Fingers on a gripper are changed often and must come back to the same place, so a small sleeve around each M3 finger screw locates finger to jaw. From the joint face, the jaw has a 5 H7 seat 2.5 mm deep and the finger a 5 H7 seat at least 2 mm deep; the worst load on a finger, 548 N across the joint, is shared by two sleeves. They must go in and out by hand at 5 to 90 °C, and we need 6,400 a year.

With 274 N on each sleeve, strength is easy and wear from finger changes decides. I take 420 stainless, turned from bar, hardened and ground outside to 4.99 mm, a push fit in both seats.

The length is 4.35 mm: it fills the jaw's 2.5 mm seat and stands 1.85 mm proud, 0.15 mm short of the shallowest finger seat, so the finger always closes on the jaw's face. Both ends have the same lead, 0.6 mm long and 0.35 mm deep, so the sleeve goes in either way round. That leaves 1.25 mm of full diameter in the finger, and 274/(5 × 1.25) = 44 MPa on its seat.

The 3.1 mm bore clears the M3 screw, which only clamps; the wall is just under 1 mm.

The model, in CadQuery:

```python
"""Centring sleeve. z = 0 is its end on the floor of the jaw's seat, 2.5 mm below the joint face; z points to the finger."""

import cadquery as cq

SLEEVE_D, SLEEVE_BORE, SLEEVE_L = 5, 3.1, 4.35
SLEEVE_PLAY = 0.01
SLEEVE_LEAD, SLEEVE_LEAD_R = 0.6, 0.35

r, bore = (SLEEVE_D - SLEEVE_PLAY) / 2, SLEEVE_BORE / 2
sleeve = (
    cq.Workplane("XZ")
    .polyline([
        (bore, 0), (r - SLEEVE_LEAD_R, 0), (r, SLEEVE_LEAD), (r, SLEEVE_L - SLEEVE_LEAD), (r - SLEEVE_LEAD_R, SLEEVE_L), (bore, SLEEVE_L),
    ])
    .close()
    .revolve(360, (0, 0, 0), (0, 1, 0))
)

result = sleeve
```
